A spring balancer pulls on a robot's lower arm through a pin with up to 30 kN. The pin is in two pieces so that it can be fitted from both sides; you design the one that goes in last.

Positions run along the pin from the middle of the bearing. The bearing's inner ring is 40 mm in the bore and lies from −14 to +14. On your side the arm has a lug with a 50 mm bore from 28 to 65, and a flat seat 68 mm across at 65.

On the far side a sleeve already sits in a like lug. Its face touches the ring at −14. It has a 40 mm bore down to −32, and beyond that an M16 thread on the axis.

The ring must be clamped firmly between the two pieces without drawing the lugs together. Hose water gets here. Yearly need: 1,200.

Bending and the screw's pull decide the material. With 15 kN at each lug, the lugs' middles 46.5 mm out and the pull spread over the ring's 28 mm, the moment at the centre is about 590 N m. A 40 mm shaft with a 17.5 mm bore has 6,050 mm³, so it sees about 100 N/mm². Tempered 42CrMo4 bar, turned and phosphated, carries that easily. Phosphate keeps hose water off only with oil or grease in it, so the shaft is oiled, goes in greased, and then gets wax on its head and in the screw's bore.

The thin end is 39.98 mm and runs through the ring into the sleeve as far as −30, 2 mm short of its floor. At +14 it steps up to 49.94 mm, which slips into the lug's bore and forms the shoulder that clamps the ring.

A 64 mm head closes the outside. It starts at 65.3, so 0.3 mm stays open to the lug's seat: the screw's force goes into the ring and doesn't bend the lugs.

The M16 screw is sunk in a 26 mm bore down to +12, so most of its head is inside the thick part. The last 2 mm of that bore lie in the thin end and leave 5,160 mm³ there. With 500 N m, bending puts about 100 N/mm² there too. The screw's seat lies below the shoulder, so its force also pulls on these 2 mm: up to 140 kN from an M16 of class 12.9, over 726 mm², add about 190. Together that is 290 N/mm², well under the 650 at which this steel yields.

The model, in build123d:

```python
"""Front shaft."""

import math
from build123d import *

PLAY = 0.06  # off a spigot or shaft that slips into its bore
CLEAR = {3: 3.4, 4: 4.5, 5: 5.5, 6: 6.6, 8: 9, 10: 11, 12: 13.5, 16: 17.5, 20: 22, 24: 30}


def polar(r, angle, centre=(0, 0)):
    return (centre[0] + r * math.cos(math.radians(angle)), centre[1] + r * math.sin(math.radians(angle)))


def spot(axis, u, v, w):
    """The point at w along an axis; (u, v) are (y, z) across X, (x, z) across Y and (x, y) across Z."""
    return Vector({"X": (w, u, v), "Y": (u, w, v), "Z": (u, v, w)}[axis])


def rounded_line(points, place):
    """Edges through points (a, b) or (a, b, corner radius); place(a, b) gives each its spot."""
    spots = [place(*p[:2]) for p in points]
    edges, last = [], spots[0]
    for before, here, after, point in zip(spots, spots[1:], spots[2:], points[1:]):
        if len(point) == 2 or not point[2]:
            edges.append(Edge.make_line(last, here))
            last = here
            continue
        a, b = (before - here).normalized(), (after - here).normalized()
        half = math.acos(a.dot(b)) / 2
        on, off = (here + way * point[2] / math.tan(half) for way in (a, b))
        edges += [Edge.make_line(last, on), Edge.make_three_point_arc(on, here + (a + b).normalized() * point[2] * (1 / math.sin(half) - 1), off)]
        last = off
    return [*edges, Edge.make_line(last, spots[-1])]


def revolved(profile, axis="Z", centre=(0, 0)):
    """The closed profile (radius, place along the axis, corner radius) turned about the axis; its first corner is sharp."""
    face = Face(Wire(rounded_line([*profile, profile[0]], lambda r, w: spot(axis, *polar(r, 0, centre), w))))
    return Solid.revolve(face, 360, Axis(spot(axis, *centre, 0), spot(axis, 0, 0, 1)))


def stepped(outside, inside=(), edge=0.5):
    """The profile of a turned piece from its steps (diameter, from, to), with every outer corner chamfered."""
    points = [(d / 2, z) for d, *span in outside for z in span]
    points += [(d / 2, z) for d, *span in inside or [(0, outside[0][1], outside[-1][2])] for z in span][::-1]
    profile = []
    for before, here, after in zip([points[-1], *points], points, [*points[1:], points[0]]):
        a, b = Vector(before) - Vector(here), Vector(after) - Vector(here)
        if edge and here[0] and b.cross(a).Z > 0 and min(a.length, b.length) > 1.5 * edge:
            profile += [(here[0] + way.X * edge / way.length, here[1] + way.Y * edge / way.length) for way in (a, b)]
        else:
            profile.append(here)
    return profile


BEARINGS = {  # bore, outside, width, inner ring's outside
    "NJ204": (20, 47, 14, 29.7), "NJ205": (25, 52, 15, 34.7), "6008": (40, 68, 15, 49.2), "BS2208": (40, 80, 28, 52), "71920": (100, 140, 20, 114), "71928": (140, 190, 24, 158)}
END_PLAY = 0.3
EYE_HALF = BEARINGS["BS2208"][2] / 2
FRONT_SCREW_SEAT = 12
FRONT_SHAFT = stepped([(40 - 0.02, -30, EYE_HALF), (50 - PLAY, EYE_HALF, 65 + END_PLAY), (64, 65 + END_PLAY, 71)], [(CLEAR[16], -30, FRONT_SCREW_SEAT), (26, FRONT_SCREW_SEAT, 71)])

with BuildPart() as part:
    add(revolved(FRONT_SHAFT))

result = part.part
```
